A charging and data connector at the tail of a site trolley needs a screw-on cap that keeps out dust and splashing water. The connector has an external M12 x 1 thread, 10 mm long, standing on a brass hexagon 18 mm across flats and 4 mm high, whose flat top is the sealing face. The cap hangs on a ball chain that ends in a ring 0.5 mm thick with a 7.5 mm hole. It is taken off and put back by hand at every charge, and the chain must not twist as it turns. We fit 20 a year.

The cap seals on the hexagon's flat top. An O-ring of 13 x 1.5 lies in a groove 1.15 mm deep, so when the cap seats solid on the brass the ring is squeezed by 23 percent, however hard somebody tightens it. This ring is 16 mm across and the groove 15.8 mm, so the groove's wall holds it when the cap hangs on its chain with the open end down, and it still clears the thread. A 12 x 1.5 ring is only 15 mm across: it would have 0.8 mm of play in the groove, and could drop out. The model below has only the groove, and no O-ring. A skirt 3 mm deep with a 21.5 mm bore reaches over the hexagon, whose corners measure 20.8 mm, and shields the joint from splashes.

Acetal runs on a brass thread without grease and does not corrode. At this number it is turned from rod, with skirt, groove and thread cut in one end.

On the other end is a stub 7 mm in diameter and 1.2 mm long. The chain's ring sits on it loosely under a washer and an M4 screw, so the cap turns inside the ring and the chain stays still. The body is 26 mm across and 33 mm long. That leaves over 6 mm of solid plastic between the two blind holes, so no water gets through the middle.

The part in FreeCAD (millimetres):

```python
"""Dust cap. Its skirt covers the connector's hexagon; the stub on its end carries the chain's ring."""

import FreeCAD as App
import Part
from FreeCAD import Vector

PITCH = {3: 0.5, 4: 0.7, 5: 0.8, 6: 1, 8: 1.25}
CORE = {3: 2.5, 4: 3.3, 5: 4.2, 6: 5, 8: 6.8}
TAIL_THREAD = 12
TAIL_PITCH = 1
TAIL_THREAD_L = 10
DUST_CAP_D, DUST_CAP_L = 26, 33
DUST_SKIRT = (21.5, 3)
DUST_GROOVE = (15.8, 1.15)  # its wall grips a 13 x 1.5 O-ring, which is 16 across
SWIVEL_D = 7
SWIVEL_L = 1.2
UP = Vector(0, 0, 1)
DOWN = Vector(0, 0, -1)


def hole(shape, d, depth, z, direction):
    """A plain hole on the axis, from height z the given way."""
    return shape.cut(Part.makeCylinder(d / 2, depth, Vector(0, 0, z), direction))


def tapped(shape, m, depth, z):
    """A blind tapped hole down from height z, drilled three pitches deeper than its thread."""
    shape = hole(shape, m, depth, z, DOWN)
    return hole(shape, CORE[m], depth + 3 * PITCH[m], z, DOWN)


top = DUST_CAP_L + SWIVEL_L
cap = Part.makeCylinder(DUST_CAP_D / 2, DUST_CAP_L)
cap = cap.makeChamfer(1, [e for e in cap.Edges if e.CenterOfMass.z < 0.001])
cap = cap.makeChamfer(2.5, [e for e in cap.Edges if e.CenterOfMass.z > DUST_CAP_L - 0.001])
cap = cap.fuse(Part.makeCylinder(SWIVEL_D / 2, SWIVEL_L, Vector(0, 0, DUST_CAP_L))).removeSplitter()

cap = hole(cap, *DUST_SKIRT, 0, UP)
cap = hole(cap, *DUST_GROOVE, DUST_SKIRT[1], UP)
cap = hole(cap, TAIL_THREAD, TAIL_THREAD_L + 1.5 * TAIL_PITCH, DUST_SKIRT[1], UP)
cap = hole(cap, TAIL_THREAD - TAIL_PITCH, TAIL_THREAD_L + 4 * TAIL_PITCH, DUST_SKIRT[1], UP)
cap = tapped(cap, 4, 8.5, top)

result = cap
Part.show(result)
```
